The fork carries a 300 mm wafer, or 0.5 kg, with its centre 242 mm ahead of a robot's wrist axis, and has to slip between two wafers with 9.2 mm of air. With x forward from that axis, it is clamped between flat faces up to x = 74, by M3 screws at (26, ±18.5) and (56, ±27), and located by 3 mm pins at (22, ±25). Below it, four M3 wrist screws on a 45 mm circle about the axis hold the hand at a heading that can be set; a key from above must reach the front two, anywhere from 19° to 71° on either side of x. Vacuum arrives from above at x = 30 and must reach suction pads at (132, 0) and (300, ±75). These sit on a bonded lid, 1.5 mm thick and 8.4 mm wide, with 27.4 mm discs at the pads. Tip guards, 2 mm thick, stand just beyond the wafer's edge near (376, ±86) on M2 screws from below. We make 200 a year, for clean-room air.

Thickness is a trade between sag and room. At 4 mm, with the guards sunk 1 mm at the tips, blade and guards take 5 of the 9.2 mm. The tips are estimated to droop 0.4 mm with a wafer and 0.9 mm at 0.5 kg, still to be tested.

The outline widens from 74 mm at the clamp to 186 mm, so the front pads stand wide apart under the wafer. An opening in the middle saves weight at some cost in stiffness, and a curved bridge 33 mm wide ties the two tines.

The air ducts are 3 mm wide and lie under a 1.5 mm deep rebate for the lid, which leaves a 1.5 mm floor, and 0.8 mm where one duct crosses the end of a shallow recess in the underside. One pin has a round hole and the other a slot, so their spacing may vary.

It is milled from ground 6061 plate, ducts first while the blank is held flat by vacuum, then underside and outline. The outline's edges are chamfered 0.4 mm, except on top of the sunk tips.

CAD program (build123d, mm):

```python
"""Fork."""

import math
from build123d import *

CLEAR = {2: 2.4, 3: 3.4, 4: 4.5, 5: 5.5, 6: 6.6}
SUNK_HEAD, SINK = 2.24, 0.1  # ISO 10642 head over thread; how far it lies under the face
END_GAP = 0.2  # at the one of two stacked faces that must not seat
WRIST_PCD = 45
WRIST_SLOT_SPAN = 52
SEAT_X = (-6, 74)
FORK_T = 4
FORK_EDGE = 0.4
FORK_ROOT = 18
HUB_BOLTS, FRONT_BOLT, VACUUM_X, KEY_SLOT_W = ((26, 18.5), (4, 31.5)), (56, 27), 30, 4
FORK_PIN = (3, 14)
FORK_PIN_AT = (22, 25)
FORK_PIN_SLOT = 4
FORK_ROOT_W, FORK_FLARE, FORK_FULL_X, FORK_W = 74, (140, 72), 255, 186
FORK_TIP = (376, 385)
TINE_R = 79
TINE_X = 363
GUARD_L = 12
GUARD_BOLTS = ((-7.5, 3.5), (-10.5, 10.5))
TIP_STEP, TIP_STEP_X = 1, FORK_TIP[0] - GUARD_L / 2 - END_GAP  # the guards lie sunk, so that blade and guard take 5 of the 9.2 between two wafers
EYE_X, EYE_R, BRIDGE_R, EYE_CORNER = 216, 62, 112, 5
RECESS_Y, RECESS_END, RECESS_DEPTH, RECESS_R = (-31, -19), 148, 0.7, 4
REAR_PAD_X = 132
FRONT_PAD = (300, 75)
PAD_ROOM = 19
PAD_BORE = 20
DUCT_BENDS, FORK_DUCT_W, FORK_DUCT_DEPTH, FORK_LID_W, FORK_LID_T = ((172, 66), (225, FRONT_PAD[1])), 3, 2.5, 9, 1.5
UP = (0, 0, 1)
DOWN = (0, 0, -1)
HANGING = (Align.CENTER, Align.CENTER, Align.MAX)


def both_sides(*points):
    return [(x, side * y) for x, y in points for side in (1, -1)]


def shifted(points, dx, dy=0):
    return [(x + dx, y + dy) for x, y in points]


def facing(points, way):
    """Places whose +Z points along way: out of a hole's mouth, or toward a screw's head."""
    return [Location(Plane(origin=p, z_dir=way)) for p in points]


def level(points, z, way=UP):
    return facing([(x, y, z) for x, y in points], way)


def holes(places, d, depth):
    with Locations(*places):
        Cylinder(d / 2, depth, align=HANGING, mode=Mode.SUBTRACT)


def sink_d(m, sink=SINK):
    return SUNK_HEAD * m + 2 * sink


def countersunk(places, m, depth, sink=SINK):
    holes(places, CLEAR[m], depth)
    with Locations(*places):
        Cone(1, sink_d(m, sink) / 2, sink_d(m, sink) / 2 - 1, align=HANGING, mode=Mode.SUBTRACT)


def near(shapes, *points):
    return [shapes.sort_by_distance((*p, 0)[:3])[0] for p in points]


def sharp_corners(sketch):
    corners = []
    for vertex in sketch.vertices():
        ways = [edge.tangent_at(end) for edge in sketch.edges() for end in (0, 1) if (edge @ end - Vector(vertex)).length < 1e-4]
        if len(ways) == 2 and abs(ways[0].dot(ways[1])) < 0.99:
            corners.append(vertex)
    return corners


FORK_PINS = both_sides(FORK_PIN_AT)
GUARD_HOLES = both_sides(*shifted(GUARD_BOLTS, FORK_TIP[1], TINE_R))
HAND_HOLES = both_sides(*HUB_BOLTS)
FRONT_HOLES = both_sides(FRONT_BOLT)
PAD_AT = [(REAR_PAD_X, 0), *both_sides(FRONT_PAD)]


def arc_slot(r, start, span, width):
    with BuildSketch() as slot:
        with BuildLine():
            arc = CenterArc((0, 0), r, start, span)
        SlotArc(arc, width)
    return slot.sketch


WRIST_SLOT_AZ = [45 - WRIST_SLOT_SPAN / 2 + 90 * k for k in range(4)]
KEY_SLOT_AZ = (WRIST_SLOT_AZ[0], WRIST_SLOT_AZ[-1])


def key_slots():
    """A key reaches the two front wrist screws through them at any heading; the other two lie open."""
    with BuildSketch() as slots:
        for start in KEY_SLOT_AZ:
            add(arc_slot(WRIST_PCD / 2, start, WRIST_SLOT_SPAN, KEY_SLOT_W))
    return slots.sketch


def fork_outline():
    with BuildSketch() as fork:
        with BuildLine():
            Polyline((FORK_ROOT, 0), (FORK_ROOT, FORK_ROOT_W / 2), (SEAT_X[1], FORK_ROOT_W / 2))
            ThreePointArc((SEAT_X[1], FORK_ROOT_W / 2), FORK_FLARE, (FORK_FULL_X, FORK_W / 2))
            Polyline((FORK_FULL_X, FORK_W / 2), (FORK_TIP[0], FORK_W / 2), (FORK_TIP[1], TINE_R), (TINE_X, TINE_R))
            CenterArc((TINE_X, 0), TINE_R, 90, 90)
            mirror(about=Plane.XZ)
        make_face()
        fillet(near(fork.vertices(), *both_sides((SEAT_X[1], FORK_ROOT_W / 2))), 6)
        with BuildSketch(mode=Mode.SUBTRACT) as eye:
            with Locations((EYE_X + EYE_R, 0)):
                SlotCenterToCenter(2 * EYE_R, 2 * EYE_R)
            with Locations((TINE_X, 0)):
                Circle(BRIDGE_R, mode=Mode.SUBTRACT)
            fillet(sharp_corners(eye.sketch_local), EYE_CORNER)
    return fork.sketch


FORK_DUCTS = [[(VACUUM_X, 0), PAD_AT[0]], *[[(x, side * y) for x, y in (PAD_AT[0], *DUCT_BENDS, FRONT_PAD)] for side in (1, -1)]]


def duct_outline(width, pads=False):
    """The vacuum's way from the clamp to the three pads."""
    with BuildSketch() as duct:
        for line in FORK_DUCTS:
            for a, b in zip(line, line[1:]):
                with Locations(Location(((a[0] + b[0]) / 2, (a[1] + b[1]) / 2), math.degrees(math.atan2(b[1] - a[1], b[0] - a[0])))):
                    SlotCenterToCenter(math.dist(a, b), width)
        if pads:
            with Locations(*PAD_AT):
                Circle((width + PAD_ROOM) / 2)
            fillet([v for v in sharp_corners(duct.sketch_local) if min(math.dist((v.X, v.Y), pad) for pad in PAD_AT) < PAD_BORE], 1)
    return duct.sketch


def recess_outline():
    with BuildSketch() as recess:
        with Locations(((SEAT_X[1] + RECESS_END) / 2, sum(RECESS_Y) / 2)):
            RectangleRounded(RECESS_END - SEAT_X[1], RECESS_Y[1] - RECESS_Y[0], RECESS_R)
    return recess.sketch


def pin_slot():
    """The fork is located by two pins, one in a hole and one in this slot."""
    with BuildSketch() as slot:
        with Locations(FORK_PINS[1]):
            SlotOverall(FORK_PIN_SLOT, FORK_PIN[0], rotation=90)
    return slot.sketch


FORK_HOLES = [p for p in HAND_HOLES + FRONT_HOLES if p[0] > FORK_ROOT]

with BuildPart() as fork:
    extrude(fork_outline(), amount=FORK_T, dir=UP)
    chamfer(fork.edges().group_by(Axis.Z)[0] + fork.edges().group_by(Axis.Z)[-1], FORK_EDGE)
    with Locations((TIP_STEP_X, 0, FORK_T)):
        Box(2 * GUARD_L, FORK_W, TIP_STEP, align=(Align.MIN, Align.CENTER, Align.MAX), mode=Mode.SUBTRACT)
    extrude(recess_outline(), amount=RECESS_DEPTH, dir=UP, mode=Mode.SUBTRACT)
    extrude(Plane.XY.offset(FORK_T) * duct_outline(FORK_LID_W, True), amount=FORK_LID_T, dir=DOWN, mode=Mode.SUBTRACT)
    extrude(Plane.XY.offset(FORK_T) * duct_outline(FORK_DUCT_W), amount=FORK_DUCT_DEPTH, dir=DOWN, mode=Mode.SUBTRACT)
    holes(level(FORK_HOLES, FORK_T), CLEAR[3], FORK_T)
    holes(level(FORK_PINS[:1], FORK_T), FORK_PIN[0], FORK_T)
    extrude(pin_slot(), amount=FORK_T, dir=UP, mode=Mode.SUBTRACT)
    extrude(key_slots(), amount=FORK_T, dir=UP, mode=Mode.SUBTRACT)
    countersunk(level(GUARD_HOLES, 0, DOWN), 2, FORK_T, 0)

result = fork.part
```
